This part raises and lowers a pipetting probe by 160 mm and lets a 2 mm liquid tube run down its middle. Measured up from its lower end, it enters a 10 mm socket 10 deep with an M3 screw from the front at 5, meets a 25-tooth pinion of module 0.5 between 41 and 201, whose axis is 10.25 to the right of its own, and takes a stop collar of 10 mm bore at 242 to 252 and an M5 tube fitting, 6 long, in its top. It slides in two plain bushes of 10.05 mm bore, 52 apart, while a sprung pin 2.4 mm across bears on its front between 77 and 237 and must keep it from turning; the pinion can push with 88 N, splashes occur, and 40 are needed a year.

Starting from ground stainless tube, 10 mm outside and 4 mm inside, gives the sliding surface and the liquid's passage without machining either. It is cut to 255 mm.

A flat 0.5 mm deep is milled along the right side and the teeth are cut into it. In the middle their crests lie 4.5 mm from the axis, clear of the bushes. The ends of the teeth still lie on the tube's 10 mm surface and run through both bushes, so their edges must be deburred and polished after cutting, or they scrape. The 114 gaps span 179 mm, past the pinion's travel at both ends. Under the roots 1.4 mm of wall remains.

At the crests a tooth is only 4.4 mm wide. Even there, 88 / (4.4 x 0.5 x 0.48) = 83 MPa, well below the yield of 304.

A groove 2.5 mm wide and 0.8 deep guides the pin over its whole path. The lower end has a cross thread M3, and the top a thread M5.

The part in FreeCAD (millimetres):

```python
"""Rack, upright about x = y = 0. Its lower end, from which the text measures, is at z = 247 here."""

import math
import FreeCAD as App
import Part
from FreeCAD import Vector

UP = Vector(0, 0, 1)
FRONT = Vector(0, -1, 0)
BACK = Vector(0, 1, 0)
PITCH = {3: 0.5, 4: 0.7, 5: 0.8, 6: 1.0}  # ISO coarse threads
Z_RANGE = (-45, 115)
Y_RAIL_Z = 403
Z_BODY_Z = (372, 434)
RACK_D, RACK_BORE, RACK_Z = 10, 4, (247, 502)
RACK_FLAT, KEYWAY = 0.5, (2.5, 0.8)  # the middle of the teeth's crests lies clear of the bushes, their ends don't; a groove along the front keeps the rack from turning
MODULE = 0.5
BACKLASH = 0.1
RACK_PITCH_X = RACK_D / 2 - RACK_FLAT - MODULE
RACK_GAPS = (-78, 35)  # tooth gaps below and above the pinion
DRAG_Z = 439
KEYWAY_Z = (DRAG_Z - Z_RANGE[1] - 1, DRAG_Z - Z_RANGE[0] + 1)
HOLDER_TOP = Z_BODY_Z[0] - Z_RANGE[1]


def rod(d, at, way, length):
    return Part.makeCylinder(d / 2, length, at, way)


def drill(d, depth, at, way):
    """What a twist drill takes out along way: a blind hole that ends in its point."""
    point = Part.makeCone(d / 2, 0, d / 2 / math.tan(math.radians(59)), at + way * depth, way)
    return [rod(d, at, way, depth), point]


def thread_depth(d, length):
    """The tap goes a pitch and a half past the screw's tip."""
    return math.ceil(length + 1.5 * PITCH[d])


def tapped(shape, d, length, at, way):
    """A blind tapped hole, drawn at the major diameter, with the tap drill's hole below."""
    thread = thread_depth(d, length)
    shape = shape.cut(rod(d, at, way, thread))
    for tool in drill(d - PITCH[d], thread + 2, at, way):
        shape = shape.cut(tool)
    return shape


def keyway():
    """The groove's slot, from clear of the front down to its floor."""
    r, y = KEYWAY[0] / 2, -RACK_D
    low, high = KEYWAY_Z
    wire = Part.Wire([
        Part.LineSegment(Vector(r, y, low), Vector(r, y, high)).toShape(),
        Part.Arc(Vector(r, y, high), Vector(0, y, high + r), Vector(-r, y, high)).toShape(),
        Part.LineSegment(Vector(-r, y, high), Vector(-r, y, low)).toShape(),
        Part.Arc(Vector(-r, y, low), Vector(0, y, low - r), Vector(r, y, low)).toShape(),
    ])
    return Part.Face(wire).extrude(BACK * (RACK_D / 2 + KEYWAY[1]))


HOLDER_SCREW_D, HOLDER_SCREW_Z = 3, HOLDER_TOP - 5
TUBE_GRIP = (5, 6)  # diameter and length; takes the pull of the tube's loop


def make_rack():
    slope, pitch = math.tan(math.radians(20)), math.pi * MODULE
    root, crown = ((math.pi * MODULE + BACKLASH) / 4 + h * slope for h in (-1.25 * MODULE, 1.5 * MODULE))
    foot, length = Vector(0, 0, RACK_Z[0]), RACK_Z[1] - RACK_Z[0]

    rack = rod(RACK_D, foot, UP, length)
    rack = rack.cut(rod(RACK_BORE, foot, UP, length))
    rack = rack.cut(Part.makeBox(RACK_D, RACK_D, length, Vector(RACK_D / 2 - RACK_FLAT, -RACK_D / 2, RACK_Z[0])))
    rack = rack.cut(keyway())

    gaps = [Y_RAIL_Z + k * pitch for k in range(RACK_GAPS[0], RACK_GAPS[1] + 1)]
    comb = [(RACK_PITCH_X + h * MODULE, z + dz) for z in gaps for h, dz in ((1.5, -crown), (-1.25, -root), (-1.25, root), (1.5, crown))]
    corners = [(RACK_D, comb[0][1]), *comb, (RACK_D, comb[-1][1])]
    points = [Vector(x, -RACK_D / 2, z) for x, z in corners]
    teeth = Part.Face(Part.makePolygon(points + points[:1]))
    rack = rack.cut(teeth.extrude(BACK * RACK_D))

    rack = rack.cut(rod(HOLDER_SCREW_D, Vector(0, 0, HOLDER_SCREW_Z), FRONT, RACK_D))
    return tapped(rack, *TUBE_GRIP, Vector(0, 0, RACK_Z[1]), -UP)


result = make_rack()
Part.show(result)
```
